- Hooks under a machine's flat slideway so that the saddle cannot lift when a full oil tank overhangs the opposite way.
- Datum: underside of the way's ledge, the saddle's vertical wall beside it, and the saddle's front end.
- The ledge lies 13 to 26 mm from the wall. The groove under it is 16 mm high and ends 26 mm from the wall.
- The wall has four 9 mm screw holes, 7.5 mm below the ledge and 215, 350, 460 and 590 mm behind the saddle's front. It is 14 mm thick under the screw heads.
- Over the 350 mm travel, the ledge is always present only from 183 to 685 mm behind the front. The saddle ends at 660 mm.
- Lift: 885 kg of iron, tank and oil, all taken 174 mm outside the far way, with the ways 470 mm apart: 8.68 x 174 / 470 = 3.2 kN.
- Normally it must not rub. Way oil is present.
- One per machine, 120 a year.

The strip should run free and catch the saddle only when it starts to lift. Bright C45 flat bar, 25 x 15 mm, already has the section, so it needs only sawing, grinding on top, drilling and tapping.

- **Reach:** 25 mm from the wall puts 12 mm under the ledge and leaves 1 mm before the groove's root.
- **Height:** the 15 mm bar, ground to 14.7 mm, leaves about 1.3 mm in the 16 mm groove.
- **Length:** 460 mm, from 190 to 650 mm behind the saddle's front, keeps the whole strip under the ledge at both ends of the travel. Anything over 502 mm would run off it.
- **Gap:** 0.02 mm, set with a feeler. The wall's 9 mm holes give the M8 screws 0.5 mm of adjustment each way. Bright bar may bow 1 mm in a metre, or 0.2 mm over 460 mm: ten times the gap, so it would rub. The top face is therefore ground flat within 0.01 mm, which takes off 0.3 mm, and the holes are then drilled 7.5 mm below it. For grinding, the bar is shimmed on the magnet, which would otherwise pull it straight only until it lets go.
- **Screws:** the lift acts about 19 mm from the wall, and the strip tips about its lower edge, 7.2 mm from the screws. Each of the four takes 3,200 x 19 / (4 x 7.2) = 2.1 kN. The lift also pushes the strip down along the wall, and in 9 mm holes only friction stops it: at 0.1, with way oil, that needs 3.2 / (4 x 0.1) = 8 kN of clamping from each. The 2.1 kN is not added to this, as tipping only shifts the wall's pressure to the strip's lower edge. Class 8.8 screws tightened to 25 N m clamp with about 17 kN, enough for these 8 kN.

CAD program (FreeCAD, mm):

```python
"""Keep strip, where it lies in the machine: the ledge's underside is at z = 770, the saddle's wall at x = 286 and its front end at y = -270; y runs to the rear."""

import FreeCAD as App
import Part
from FreeCAD import Vector

Y_WAY_X = 235
CHANNEL_HALF = 51
KEEP_W, KEEP_H, KEEP_Y, KEEP_LEDGE, KEEP_PLAY = 25, 15, (-80, 380), 770, 0.02  # a strip hooks under the flat way, set with a feeler
KEEP_X, KEEP_Z, KEEP_GRIP = Y_WAY_X + CHANNEL_HALF, KEEP_LEDGE - KEEP_PLAY - KEEP_H / 2, 14
KEEP_GROUND = 0.3  # comes off the bar's height: the top face is ground flat within 0.01, before drilling
KEEP_SCREWS = [Vector(KEEP_X + KEEP_GRIP, y, KEEP_Z) for y in (-55, 80, 190, 320)]


def tapped_holes(screws, size, grip, depth):
    """Threads that begin a grip's length under screws' heads."""
    along = Vector(1, 0, 0)
    return [Part.makeCylinder(size / 2, depth, screw - along * (grip + depth), along) for screw in screws]


# holds the saddle down when table and full tank overhang the opposite way
strip = Part.makeBox(KEEP_W, KEEP_Y[1] - KEEP_Y[0], KEEP_H - KEEP_GROUND, Vector(KEEP_X - KEEP_W, KEEP_Y[0], KEEP_Z - KEEP_H / 2 + KEEP_GROUND))
strip = strip.cut(tapped_holes(KEEP_SCREWS, 8, KEEP_GRIP, KEEP_W))

result = strip
Part.show(result)
```
